This is the back of a waitress-shaped robot's upper body, from waist to neck. It covers and carries no trays.

Axes: x forward from the axle, heights from the floor.
- It meets the front half in a plane that passes x = 86 at the floor and leans back by 7 degrees. Half widths there: 93 mm at 945 high, 118 at 1,085, 133 at 1,235, 29 at 1,302.
- Neck: 76 mm across, axis at x = -76, top at 1,310; a 69.7 mm collar is bonded inside.
- Arm bars, 20 mm square, pass out sideways at x = -61, height 1,201, each with a 4 mm cable 24 mm below its axis.
- A removable rear skirt covers it below about 1,000 mm.
- A 19 mm stop button, 32 mm deep, sits between the shoulder blades. The mast's rear face is at x = -71.
- White, wiped daily. 600 a year.

A large, light cover at 600 a year suits vacuum forming: one simple tool, and a 3 mm ABS wall that bonds to the front half and is painted with it.

The half must leave its tool square to the seam, so its flanks below the neck have at least 2.5 degrees of draft. Its edge ends 0.075 mm short of the seam, half of the glue line.

The back bulges to x = -149 at the shoulders, which gives the button's 32 mm body room behind the mast. Its 19.2 mm hole is square to the surface.

Each arm passes through a 50 mm hole, half of it in this piece. The hole is centred 5 mm below the bar: that leaves at least 6.6 mm round the bar's corners and lets the cable through underneath.

The foot runs down to about 945 mm, more than 50 mm under the skirt's edge, so no gap shows. The neck is cut level.

The model, in CadQuery:

```python
"""Torso rear, lying on its seam: x runs up the leaning seam from the floor, y to the robot's left, z rearward and square to the seam."""

import math
import cadquery as cq

WALL = 3
BOND = 0.15  # glue line between shells
TRIM = BOND / 2  # each half ends so far short of the seam
DRAFT = 2.5
LEAN = 7  # the body's seam leans back from hem to neck
SEAM_X = 86  # where that seam meets the floor
FIGURE = [  # height, back, front, half width, fullness of the back
    (-70, -262, 266, 245, 3.5),
    (120, -260, 266, 246, 3.35),
    (300, -246, 255, 243, 3),
    (450, -224, 234, 226, 2.7),
    (600, -196, 200, 195, 2.5),
    (750, -152, 153, 152, 2.35),
    (860, -110, 100, 116, 2.25),
    (945, -81, 70, 93, 2.1),
    (1010, -84, 66, 97, 2.2),
    (1085, -114, 68, 118, 2.4),
    (1175, -147, 68, 131, 2.6),
    (1235, -149, 31, 133, 2.8),
    (1262, -142, 3, 102, 2.7),
    (1287, -127, -26, 53, 2.5),
    (1302, -103, -45, 29, 2),
]
TORSO_FOOT = 954  # how far the torso reaches down into the skirt
STOP_AT = 1234
BUTTON_D = 19
FITTING_PLAY = 0.2
NECK_X, NECK_D, NECK_Z = -76, 76, 1310
SHOULDER_Z = 1201
SHOULDER_HOLE, SHOULDER_HOLE_BELOW = 50, 5  # the arm hides it; it leaves the arm's bar at least 6.6 of play, and the cable its way
SIDES = (1, -1)
UP, DOWN = cq.Vector(0, 0, 1), cq.Vector(0, 0, -1)


def sin(degrees):
    return math.sin(math.radians(degrees))


def cos(degrees):
    return math.cos(math.radians(degrees))


def tan(degrees):
    return math.tan(math.radians(degrees))


def seam_x(z):
    return SEAM_X - z * tan(LEAN)


BODY = cq.Plane(origin=(SEAM_X, 0, 0), xDir=(-sin(LEAN), 0, cos(LEAN)), normal=(-cos(LEAN), 0, -sin(LEAN)))


def running(steps):
    """The distance run at the start and after each step."""
    run = [0]
    for step in steps:
        run.append(run[-1] + step)
    return run


def passed(run, s):
    """How many marks of a run lie at or before s."""
    return sum(mark <= s for mark in run)


def eased(rows, count):
    """Rows at even steps, on curves that pass through the given ones and never overshoot them."""
    steps = [math.hypot(b[0] - a[0], max(abs(v - u) for u, v in zip(a[1:4], b[1:4]))) for a, b in zip(rows, rows[1:])]
    rates = [[(v - u) / h for u, v in zip(a, b)] for a, b, h in zip(rows, rows[1:], steps)]
    slopes = [rates[0], *([2 * p * q / (p + q) if p * q > 0 else 0 for p, q in zip(a, b)] for a, b in zip(rates, rates[1:])), rates[-1]]
    run, out = running(steps), []
    for i in range(count):
        s = run[-1] * i / (count - 1)
        k = min(passed(run, s), len(steps)) - 1
        t, h = (s - run[k]) / steps[k], steps[k]
        out.append([(1 + 2 * t) * (1 - t) ** 2 * a + t * (1 - t) ** 2 * h * p + t * t * (3 - 2 * t) * b + t * t * (t - 1) * h * q for a, b, p, q in zip(rows[k], rows[k + 1], slopes[k], slopes[k + 1])])
    return out


def arch(a, b, rise, flank=2, count=12, more_draft=0):
    """Points of half a section from a over its crown to b, with draft. 2 is an ellipse, more is fuller."""
    half, high = (a - b).Length / 2, rise.Length
    lean = min((tan(DRAFT) + more_draft) * high, 0.35 * half)
    fine = [((half - lean * (r := sin(k / 2) ** (2 / flank))) * cos(k / 2), high * r) for k in range(181)] + [(-0.001, high)]
    run, quarter = running(math.dist(p, q) for p, q in zip(fine, fine[1:])), []
    for k in range(count):
        s = run[-1] * k / count
        i = passed(run, s) - 1
        quarter.append([u + (v - u) * (s - run[i]) / (run[i + 1] - run[i]) for u, v in zip(fine[i], fine[i + 1])])
    return [(a + b) * 0.5 + (a - b) * (y / half / 2) + rise * (h / high) for y, h in [*quarter, (0, high), *((-y, h) for y, h in quarter[::-1])]]


def lofted(arches, inset, past):
    """The solid under a row of arches, inset from them all round; it reaches past the seam by past."""
    wires, last = [], len(arches) - 1
    for i, row in enumerate(arches):
        before, after, points = arches[max(i - 1, 0)], arches[min(i + 1, last)], []
        for j, p in enumerate(row):
            across = row[j + 1] - row[j - 1] if 0 < j < len(row) - 1 else (DOWN if j else UP)
            points.append(p - (after[j] - before[j]).cross(across).normalized() * inset)
        rise = row[len(row) // 2] - (row[0] + row[-1]) * 0.5
        if i in (0, last):  # both ends are flat
            square = rise.cross(row[0] - row[-1]).normalized()
            end = row[0] + square * (-inset if i else inset)
            points = [p - (b - a) * ((p - end).dot(square) / (b - a).dot(square)) for p, a, b in zip(points, before, after)]
        below = rise * (-past / rise.z)
        spline = cq.Edge.makeSpline([points[0] + below, *points[1:-1], points[-1] + below], parameters=list(range(len(points))))
        wires.append(cq.Wire.assembleEdges([spline]))
    skin = cq.Workplane(obj=cq.Solid.makeLoft(wires)).faces("%BSPLINE").val()
    *rims, start, end = sorted(skin.Edges(), key=lambda e: e.Center().z)
    chords = [cq.Edge.makeLine(e.startPoint(), e.endPoint()) for e in (start, end)]
    flats = [cq.Face.makeFromWires(cq.Wire.assembleEdges(edges)) for edges in (rims + chords, [start, chords[0]], [end, chords[1]])]
    return cq.Solid.makeSolid(cq.Shell.makeShell([skin, *flats]))


def figure(z0, z1, inset, past=0):
    """The rear half of the body between two heights."""
    rows, arches = eased(FIGURE, 97), []
    for k in [*range(0, 44, 4), *range(44, 52, 2), *range(52, len(rows))]:
        (z, back, _, w, full_back), below, above = rows[k], rows[max(k - 1, 0)], rows[min(k + 1, len(rows) - 1)]
        if z0 <= z <= z1:
            overhang = max(0, -(above[3] - below[3]) / (above[0] - below[0])) * tan(LEAN)  # the pull isn't level
            high = seam_x(z) - back
            rise = cq.Vector(high * sin(LEAN), 0, high * cos(LEAN))
            arches.append(arch(cq.Vector(z / cos(LEAN), -w, 0), cq.Vector(z / cos(LEAN), w, 0), rise, full_back, more_draft=overhang))
    return lofted(arches, inset, past)


def torso_body(depth, past=0):
    return figure(830, NECK_Z, depth, past)


def spot(body, x, y=0):
    """The place on a formed half over x, y, with z square to its surface."""
    inside = cq.Edge.makeLine(cq.Vector(x, y, 0), cq.Vector(x, y, 200)).intersect(body)
    point = max((v.Center() for v in inside.Vertices()), key=lambda p: p.z)
    skin = cq.Workplane(obj=body).faces("%BSPLINE").val()
    return cq.Plane(origin=point, normal=skin.normalAt(point))


def bore(place, d, depth=20):
    """Drill for a hole that goes through a wall at this place."""
    return cq.Workplane(place).circle(d / 2).extrude(depth / 2, both=True)


def neck(z0, z1, depth):
    upright = cq.Workplane("XY", origin=(NECK_X, 0, z0)).circle(NECK_D / 2 - depth).extrude(z1 - z0)
    return cq.Workplane(obj=upright.val().moved(cq.Location(BODY).inverse))


body = torso_body(0, -TRIM)
behind_seam = cq.Workplane("XY", origin=(NECK_Z, 0, TRIM)).box(200, 200, 200, centered=(True, True, False))
above_foot = cq.Workplane("XY", origin=(TORSO_FOOT, 0, 0)).box(500, 400, 400, centered=(False, True, True))

torso = (
    neck(NECK_Z - 35, NECK_Z, 0)
    .intersect(behind_seam)
    .union(cq.Workplane(obj=body))
    .cut(cq.Workplane(obj=torso_body(WALL, 1)))
    .cut(neck(NECK_Z - 40, NECK_Z + 1, WALL))
    .intersect(above_foot)
)

for s in SIDES:
    shoulder = cq.Plane(origin=(SHOULDER_Z / cos(LEAN) - SHOULDER_HOLE_BELOW, s * (FIGURE[10][3] + 2), 0), normal=(0, s, 0))
    torso = torso.cut(bore(shoulder, SHOULDER_HOLE, 40))

result = torso.cut(bore(spot(body, STOP_AT), BUTTON_D + FITTING_PLAY))
```
